- Speed regulator of a wind-up toy. It has no spring of its own: a star wheel kicks it from side to side, and its inertia must hold the motor back.
- Datum: its pivot, a 1.5 mm steel pin.
- The star's axis is 7.0 mm below. It has ten points of about 4.5 mm radius and 3.1 mm roots, is 1.5 mm thick, and is moulded in plastic.
- The star turns at about 540 rpm, so there are some 90 full swings a second, about 6° each way.
- A 2 mm rod passes 8.7 mm from the pivot.
- It runs beside a flat motor plate.
- 50,000 a year; the pace cannot be set by hand.

What slows the star is mass far from the pivot, so this wants a dense material and a wide shape. DC01 sheet, 1.2 mm thick, gives both in one blanking stroke, and every piece then has the same inertia without setting.

It is an anchor 12.4 mm wide and about 8 mm high, near 0.8 g. The wings reach 6.2 mm to each side, and their corners swing inside the rod's 7.7 mm.

Two horns point down to the star. They span two and a half teeth, 90° round its axis, so that one is pushed out as the other enters. Centred, their tips stand 4.0 mm from the star's axis, about 0.5 mm inside its points. The tips are rounded to 0.3 mm to spare the plastic.

The hole is 1.6 mm, 0.1 mm over the pin, and lets it rock freely. How fast the toy really runs is to be tested.

The model, in OpenSCAD:

```openscad
// Pallet.

$fn = 96;

PLAY = 0.1;  // of a pin in its punched hole
PALLET_SPAN = 7;
SHAFT_D = 1.5;
STAR_TEETH = 10;
PALLET_T = 1.2;
PALLET_TIP_R = 0.3;
PALLET_POINT = 4;
PALLET_HORN = 28;
PALLET_WING = 6.2;
PALLET_TOP = 4;
eps = 0.01;

function polar(r, angle) = r * [cos(angle), sin(angle)];

// The points of the corner at q, between p and n, rounded to radius r.
function rounded(p, q, n, r) =
    let (
        a = (q - p) / norm(q - p),
        b = (n - q) / norm(n - q),
        turn = atan2(cross(a, b), a * b),
        side = sign(turn),
        run = r * tan(abs(turn) / 2),
        centre = q - a * run + side * r * [-a.y, a.x],
        start = atan2(a.y, a.x) - 90 * side,
        steps = ceil($fn * abs(turn) / 360)
    )
    r == 0 ? [q] : [for (i = [0:steps]) centre + polar(r, start + turn * i / steps)];

// A polygon of corners [x, y, radius].
module outline(corners) {
    count = len(corners);
    spots = [for (c = corners) [c.x, c.y]];
    polygon([
        for (i = [0:count - 1])
            each rounded(spots[(i + count - 1) % count], spots[i], spots[(i + 1) % count], corners[i][2])
    ]);
}

// An anchor whose two horns span two and a half teeth of the star; its inertia sets the pace.
module pallet_outline() {
    way = 90 - 1.25 * 360 / STAR_TEETH;
    apex = polar(PALLET_POINT - PALLET_TIP_R, way) - [0, PALLET_SPAN];
    inner = apex + polar(2.2, way + PALLET_HORN);
    outer = apex + polar(2.6, way - PALLET_HORN);
    right = [
        [inner.x, inner.y, 0.7],
        [apex.x, apex.y, PALLET_TIP_R],
        [outer.x, outer.y, 0],
        [PALLET_WING, outer.y, 0.8],
        [PALLET_WING, PALLET_TOP, 1.2]
    ];
    left = [for (i = [len(right) - 1:-1:0]) [-right[i].x, right[i].y, right[i][2]]];
    outline(concat(right, left));
}

module pallet() {
    difference() {
        linear_extrude(PALLET_T) pallet_outline();
        translate([0, 0, -eps]) cylinder(d = SHAFT_D + PLAY, h = PALLET_T + 2 * eps);
    }
}

pallet();
```
